An encoder with its own bearings is driven by the motor shaft in front of it. The two axes never line up exactly, and one encoder count is only 0.0055°.

- The shaft ends face each other 2.2 mm apart. The motor's is 12 mm across, the encoder's 8 mm.
- Each has a slot across its end, 3 mm wide (H9) and 3.5 mm deep, widened to 3.3 mm for the first 1.9 mm. The slots stand at right angles.
- The motor's end also has a 60° centre hole, 8 mm across at its mouth and 6.9 mm deep, which cuts away the middle of its slot's flanks.
- The gap may grow by 0.3 mm in service.
- Load: only the drag and inertia of a small glass disc, at up to 3000 rpm both ways.
- No backlash, and no hard push on the encoder's bearings.
- Up to 100 °C, greased.
- It goes in by hand and is trapped when the encoder is screwed on.
- Room: 20 mm across.
- 12,000 a year.

Two crossed slots suit an Oldham cross: each tang slides along its own slot, so an offset between the axes turns into sliding and not into side load. An ordinary cross needs play to slide, and play would show as lost counts.

So the tangs are 3.07 mm wide for the 3 mm slots, and each is slit by 1.4 mm nearly to its root. The two legs spring against the flanks and take up the slot's tolerance. They bear only beyond the widened mouth, where they can give. The motor's tang reaches 10.5 mm across the shaft, so it bears on either side of the centre hole.

The disc between them is 12 mm across and 2 mm thick, which leaves 0.1 mm on each side. The tangs are 3.4 mm long, so they still reach their flanks when the gap grows by 0.3 mm.

I mould it in PPS with 40 % glass, which stays stiff at 100 °C. Chamfered tips help it into the slots.

The part in build123d (millimetres):

```python
"""Coupling. An Oldham cross: its two tangs slide in the slots of the two shafts. They are slit, and their tips spring against the flanks, so it has no backlash."""

from build123d import *

COUPLING_D = 12
COUPLING_T = 2
TANG = (3.07, 3.4)
TANG_SLIT = 1.4
ENCODER_BEARING = (8, 16, 5, 10.6)


def level(z):
    return Plane.XY.offset(z)


def panel(size, radius, plane, at=(0, 0)):
    with BuildSketch(plane) as sketch:
        with Locations(at):
            RectangleRounded(*size, radius)
    return sketch.sketch


def circles(d, places, plane):
    with BuildSketch(plane) as sketch:
        with Locations(*places):
            Circle(d / 2)
    return sketch.sketch


def drafted(sketch, amount, angle):
    """An extrusion whose walls lean in by the angle (out, if it is negative) as they leave the sketch."""
    plane = Plane(sketch.faces()[0])
    with BuildPart() as part:
        for face in sketch.faces():
            prism = extrude(face, amount, mode=Mode.PRIVATE).solid()
            walls = [f for f in prism.faces() if abs(f.normal_at().dot(plane.z_dir)) < 0.5]
            add(prism.draft(walls, plane, angle if amount > 0 else -angle))
    return part.part


with BuildPart() as part:
    add(drafted(circles(COUPLING_D, [(0, 0)], Plane.XY), COUPLING_T, 2))
    extrude(panel((COUPLING_D - 1.5, TANG[0]), 0.5, Plane.XY), -TANG[1])
    extrude(panel((TANG[0], ENCODER_BEARING[0]), 0.5, level(COUPLING_T)), TANG[1])
    chamfer(part.edges().group_by(Axis.Z)[0] + part.edges().group_by(Axis.Z)[-1], 0.3)
    for plane, root, way in ((Plane.YZ, 0, -1), (Plane.XZ, COUPLING_T, 1)):
        with BuildSketch(plane):
            SlotCenterPoint((0, root + way * TANG[1]), (0, root + way * (TANG_SLIT / 2 + 0.1)), TANG_SLIT)
        extrude(amount=COUPLING_D, both=True, mode=Mode.SUBTRACT)

result = part.part
```
